Closing the outlet end of a throw-away gas-drying cartridge, this part also plugs the cartridge into its head. Heights start at the face that bears on a 28.5 mm mesh screen.

- Cartridge tube: 29.8 mm bore, rolled over the part's edge at 5 mm, down to 27 mm across.
- Head's chamber: 26 mm bore from 6.8 to 28.8 mm. Raw gas flows down it, round this part.
- Head's socket: a funnel from 15.6 to 12.7 mm across between 28.8 and 31.3 mm, then a 12.7 mm bore to a floor at 37.8 mm. A 5.5 mm outlet opens in the floor.
- The part must find the socket unseen, and pull out by hand.
- O-rings: 26.7 × 1.78 mm in the tube, 9.25 × 1.78 mm in the socket. No raw gas may pass either.
- A spring seats it with 19 N.
- Dry gas must be gathered from the whole bed.

Blind fitting settles the outline. A 22 mm neck in the 26 mm chamber keeps a nipple held upright within 2 mm of the axis. The nipple's tip tapers to 10.9 mm, so the 15.6 mm funnel catches it up to 2.3 mm off. The ring of space round the neck still gives raw gas about 150 mm².

The nipple is 12.62 mm across and stops on the socket's floor, so the spring force has a firm seat. Groove roots of 9.95 and 27 mm squeeze the two O-rings by 23% and 21%.

Under the cap, a chamber 18 mm wide and 1.5 mm deep collects gas behind the screen and leads it to a 5.5 mm bore. The rim outside it carries the screen.

I turn the part from aluminium 6061-T6 bar. Both grooves are on the outside and are cut in one chucking, which keeps them concentric.

The part in CadQuery (millimetres):

```python
"""Upper cap. Origin: the face that bears on the screen."""

from math import radians, tan
import cadquery as cq

EDGE = 0.4  # broken edges, and the radius at turned shoulders
OUTLET_D = 5.5
GROOVE_EDGE = 0.15
FUNNEL_ANGLE = 30
GLAND_GROOVE_D, GLAND_GROOVE_W, GLAND_GROOVE_AT = 9.95, 2.4, 3.7
NIPPLE_D, NIPPLE_LEAD = 12.62, 1.5
NIPPLE_TIP_D = NIPPLE_D - 2 * NIPPLE_LEAD * tan(radians(FUNNEL_ANGLE))
NECK_D, NECK_L = 22, 14  # pilots the nipple to the socket's funnel
CAP_D, CAP_L, PLUG_L = 29.65, 37.8, 5
CAP_GROOVE_D = 27
COLLECTOR_D, COLLECTOR_L = 18, 1.5  # chamber that gathers the gas from the bed


def half(*corners):
    """The half section of a turned piece, from (diameter, height) corners."""
    return [(d / 2, z) for d, z in corners]


def groove(d, root, width, z):
    """The corners of an O-ring groove with broken edges, going up."""
    side = [(d, width / 2 + GROOVE_EDGE), (d - 2 * GROOVE_EDGE, width / 2), (root, width / 2)]
    return [(x, z - h) for x, h in side] + [(x, z + h) for x, h in reversed(side)]


neck_top = PLUG_L + NECK_L
section = half((COLLECTOR_D, 0), (CAP_D, 0), *groove(CAP_D, CAP_GROOVE_D, GLAND_GROOVE_W, PLUG_L / 2), (CAP_D, PLUG_L),
               (NECK_D, PLUG_L), (NECK_D, neck_top), (NIPPLE_D, neck_top + (NECK_D - NIPPLE_D) / 2),
               *groove(NIPPLE_D, GLAND_GROOVE_D, GLAND_GROOVE_W, CAP_L - GLAND_GROOVE_AT),
               (NIPPLE_D, CAP_L - NIPPLE_LEAD), (NIPPLE_TIP_D, CAP_L), (OUTLET_D, CAP_L),
               (OUTLET_D, COLLECTOR_L), (COLLECTOR_D, COLLECTOR_L))

cap = (
    cq.Workplane("XZ")
    .polyline(section)
    .close()
    .revolve(360, (0, 0, 0), (0, 1, 0))
    .edges("%CIRCLE")
    .filter(lambda e: abs(e.Center().z - PLUG_L) < 0.01)
    .fillet(EDGE)
)

result = cap
```
